Please draw the link between piston and cam driver in a small air gripper. Measure from the floor of the pilot in the aluminium piston, which is 6.4 across and 0.7 deep. The driver's counterbore, 5.6 across and 1.5 deep, has its floor 11.6 mm ahead.

An 8-32 screw (4.17 mm) runs through the middle from piston to driver and squeezes this part with 2.3 kN. In between, it slides 3.5 mm through an aluminium wall with a hole of about 6.44 mm and through a nitrile lip seal for a 1/4 in rod. It is pushed in through that seal, driver end first, and must not cut it.

Air is at up to 7 bar, and the piston end has to seat tightly. 500 a year.

The seal fixes the outside at 6.35 mm and the screw fixes the inside, which I drill to 4.3. I turn it from 420 stainless, which hardens and does not rust in damp air, then grind the seal's running surface and the piston end.

The driver end steps down to a 5.45 mm spigot, 1.3 long, with a cone behind it that rises 0.45 mm over a length of 1.25. The spigot leads into the seal and the cone opens its lips. A cone only 0.45 long would stand at 45° to the axis, too steep to open them safely: a lip seal wants 15 to 30°, and 1.25 gives 20°. A sharp edge could still cut the lips, so I round the cone's edge to the running surface to a 1 mm radius and polish it after grinding. With the piston right back, the full diameter still reaches 1.3 mm past the seal's groove, so the lips never run on the cone.

The spigot's end face, not the shoulder, bears in the driver, so one length of 11.6 mm sets the stack. Its thinnest ring, inside the 0.15 mm chamfer, is 6.3 mm²: 2,280 / 6.3 = 360 MPa, easy for hardened steel. At the other end the ring is 14.2 mm², so the soft piston sees 160 MPa. That presses the ground face tight without crushing the aluminium.

The part in build123d (millimetres):

```python
"""Rod. Its ground end seals on the floor of its pilot in the piston; the spigot and its cone lead through the rod seal."""

from build123d import *

PLAY = 0.05
BODY_L = 26.2
CHANNEL_L = 11
FLOOR = BODY_L - CHANNEL_L
ROD_SEAT_D, ROD_Z = 6.4, 5.1  # the pilot in the piston, and its floor
ROD_D, ROD_BORE, SPIGOT_D, SPIGOT_L = ROD_SEAT_D - PLAY, 4.3, 5.45, 1.3
COUNTERBORE_L = 1.5
ROD_CHAMFER = 0.15
ROD_L = FLOOR + COUNTERBORE_L - SPIGOT_L - ROD_Z
ROD_CONE, ROD_ROUND = 1.25, 1  # the cone's length, for 20 degrees to the axis, and the radius of its edge, polished for the seal's lips
ON_BASE = (Align.CENTER, Align.CENTER, Align.MIN)

with BuildPart() as rod:
    with BuildSketch(Plane.XZ) as outline:
        Polygon((0, 0), (ROD_D / 2, 0), (ROD_D / 2, ROD_L - ROD_CONE), (SPIGOT_D / 2, ROD_L), (0, ROD_L), align=None)
        fillet(outline.vertices().sort_by_distance((ROD_D / 2, ROD_L - ROD_CONE, 0))[0], ROD_ROUND)
    revolve(axis=Axis.Z)
    with Locations((0, 0, ROD_L)):
        Cylinder(SPIGOT_D / 2, SPIGOT_L, align=ON_BASE)
    chamfer([rod.edges().sort_by(Axis.Z)[end] for end in (0, -1)], ROD_CHAMFER)
    with Locations((0, 0, ROD_L + SPIGOT_L)):
        Hole(ROD_BORE / 2)

result = rod.part
```
